Hot compressor oil, 1.06 l/min at up to 24 bar, must give about 0.9 kW to house water. Design the coil that carries it inside the upright water shell.

Heights count from the shell's floor, x and y from the coil's axis, in mm.

- **Inside:** a tube 38 across and 278 high. Water leaves it through ports up to height 11.
- **Outside:** a gas coil of 56 inner diameter, from height 74 to 270. Three upright 2.5 rods between the coils steady both.
- **Ends:** two solder elbows for 6.35 tube, both leading down to the floor. Their corners lie at 22.25, -16, height 16, and at -27.8, -29.6, height 276. Their side mouths face 90° and 80° from x. A tube stops 5 from the corner.
- **Top plate:** underside at height 286.

Yearly need: 400, one per compressor.

The heat has to pass through the tube's wall, so the coil needs length in a narrow ring of space. Soft copper conducts well, coils easily and can be brazed. The tube is 6.35 × 0.8 mm, which fits the elbows. At 24 bar its wall sees only 2.4 × 2.375 / 0.8 = 7 MPa.

It is wound on a grooved arbor to a mean radius of 22.25 mm. The coil then lies on the inner tube and leaves 2.6 mm to the gas coil for the steadying rods.

About 32.5 turns rise 260 mm and give 4.5 m of tube, or π × 6.35 × 4,547 = 0.091 m² of surface. The cooling of 0.9 kW is still to be tested. A pitch of 8 mm leaves 1.7 mm between turns, so water flows between them too.

The lowest turn starts just above the water ports. The straight leg at the top is 29 mm long, because it must cross over the gas coil before the oil can go down outside it. The lower leg needs only 11 mm.

The part in FreeCAD (millimetres):

```python
"""Oil coil. Its z counts from the centre line of its lower leg, 16 above the shell's floor.

OIL_COIL_Z counts from the ground, 132 below the shell's floor; only its difference is used here.
"""

import FreeCAD as App
import Part
from FreeCAD import Vector
from math import cos, radians, sin

Y = Vector(0, 1, 0)
Z = Vector(0, 0, 1)


def polar(r, angle, z=0):
    return Vector(r * cos(radians(angle)), r * sin(radians(angle)), z)


COPPER_14 = (6.35, 0.8, 13)
ELBOW_14 = (6.4, 5, 11)
OIL_COIL_R = 22.25
OIL_COIL_Z = (148, 408)
OIL_SWEEP = 33 * 360 - 190
OIL_LEADS = (16, 34)


def tube_along(edges, d, wall):
    path = Part.Wire(edges)
    start = edges[0].valueAt(edges[0].FirstParameter)
    direction = edges[0].tangentAt(edges[0].FirstParameter)

    def rod(r):
        profile = Part.Wire([Part.Circle(start, direction, r).toShape()])
        return path.makePipeShell([profile], True, False)

    return rod(d / 2).cut(rod(d / 2 - wall))


def ramp(start, end, start_tangent, end_tangent):
    curve = Part.BSplineCurve()
    curve.interpolate(Points=[start, end], InitialTangent=start_tangent, FinalTangent=end_tangent)
    return curve.toShape()


def coiled_tube(radius, rise, angle, legs, size):
    """A right-handed coil about z from +x, with a straight leg at each end."""
    halves, ease = round(angle / 180), 10
    part = (angle - 2 * ease) / halves
    arc = Part.makeHelix(rise * 360 / angle, rise * part / angle, radius).Edges[0]
    turns = []
    for k in range(halves):
        turn = ease + k * part
        turns.append(arc.rotated(Vector(0, 0, 0), Z, turn).translated(Vector(0, 0, rise * turn / angle)))
    short, onward = radius * radians(ease), polar(1, angle + 90)
    first_end = Vector(radius, -short, 0)
    last_start = polar(radius, angle, rise) + onward * short
    first = Part.makeLine(Vector(radius, -legs[0], 0), first_end)
    last = Part.makeLine(last_start, polar(radius, angle, rise) + onward * legs[1])
    coil_start, coil_end = turns[0].FirstParameter, turns[-1].LastParameter
    ramp_in = ramp(first_end, turns[0].valueAt(coil_start), Y, turns[0].tangentAt(coil_start))
    ramp_out = ramp(turns[-1].valueAt(coil_end), last_start, turns[-1].tangentAt(coil_end), onward)
    return tube_along([first, ramp_in, *turns, ramp_out, last], *size[:2])


OIL_COIL = (OIL_COIL_R, OIL_COIL_Z[1] - OIL_COIL_Z[0], OIL_SWEEP)
OIL_LEGS = [lead - ELBOW_14[1] for lead in OIL_LEADS]

result = coiled_tube(*OIL_COIL, OIL_LEGS, COPPER_14)
Part.show(result)
```
